- This part closes a reaction wheel and keeps nitrogen at 1 bar round it, in vacuum.
- Datum: the wheel's mounting face, on its axis; heights in mm.
- It seats on the base at 8, on a ring 148 across.
- Inside that, the base has a spigot 123.9 across up to 15, with a 2 mm O-ring that stands proud at 11.5.
- Six M4 screws hold it, every 60° on a radius of 69.
- Turning inside at 6,000 rpm: a flywheel 110 across, between 36 and 60; on the axis, a nut up to 70.2 and a shaft end up to 73. Keep 2 mm clear.
- An M4 purge screw with an 8 mm sealing ring must be reachable from above.
- Quantity: four a year.

Pressure sets the shape. At 1 bar the lid is pushed off with 0.1 x π x 62² = 1,210 N, or about 200 N for each of six screws. I turn it in one piece from 6061-T6 bar, so there is no seam to leak.

The wall is 2 mm at a 62 mm radius, where the hoop stress is only 0.1 x 62 / 2 = 3 MPa. It clears the flywheel by 7 mm. The roof is a shallow cone, which is stiffer than a flat disc and rises only where the shaft needs it: its inside is at 76, 3 mm above the shaft's end.

At the peak a flat 4 mm thick takes the purge screw's thread and its sealing ring. The flange is 4 mm thick; its screw heads stand 1.5 mm clear of the wall. The bore opens by 0.7 mm at its mouth, so the O-ring is led in and not cut.

CAD program (FreeCAD, mm):

```python
"""Wheel cover."""

import math
import FreeCAD as App
import Part
from FreeCAD import Vector

CLEAR = {3: 3.4, 4: 4.5, 5: 5.5, 6: 6.6, 8: 9, 10: 11}
WHEEL_D, WHEEL_BORE, WHEEL_WALL, WHEEL_FLANGE_T, WHEEL_BASE_T, WHEEL_SCREW_R = 148, 124, 2, 4, 8, 69
COVER_EAVE = 66
COVER_PEAK = 78


def polar(r, bearing):
    return r * math.cos(math.radians(bearing)), r * math.sin(math.radians(bearing))


def ring_of(r, count, start=0):
    return [polar(r, start + 360 * k / count) for k in range(count)]


def holes(places, d, depth):
    """Holes down the z of each place."""
    return [Part.makeCylinder(d / 2, depth, place - Vector(0, 0, depth)) for place in places]


def level(pattern, z):
    return [Vector(x, y, z) for x, y in pattern]


def turned(profile):
    """A body of revolution about z from (r, z) corners."""
    points = [Vector(r, 0, z) for r, z in profile]
    face = Part.Face(Part.makePolygon(points + points[:1]))
    return face.revolve(Vector(0, 0, 0), Vector(0, 0, 1), 360)


WHEEL_MOUNTS, WHEEL_LID_SCREWS = ring_of(WHEEL_SCREW_R, 3, 90), ring_of(WHEEL_SCREW_R, 3, 30)

bore, outer, flange = WHEEL_BORE / 2, WHEEL_BORE / 2 + WHEEL_WALL, WHEEL_BASE_T + WHEEL_FLANGE_T
cover = turned([(bore + 0.7, WHEEL_BASE_T), (WHEEL_D / 2, WHEEL_BASE_T), (WHEEL_D / 2, flange), (outer, flange), (outer, COVER_EAVE), (14, COVER_PEAK + 2), (2, COVER_PEAK + 2),
                (2, COVER_PEAK - 2), (12, COVER_PEAK - 2), (bore, COVER_EAVE - 2), (bore, WHEEL_BASE_T + 1.5)])
cover = cover.cut(holes(level(WHEEL_MOUNTS + WHEEL_LID_SCREWS, flange), CLEAR[4], WHEEL_FLANGE_T))

result = cover
Part.show(result)
```
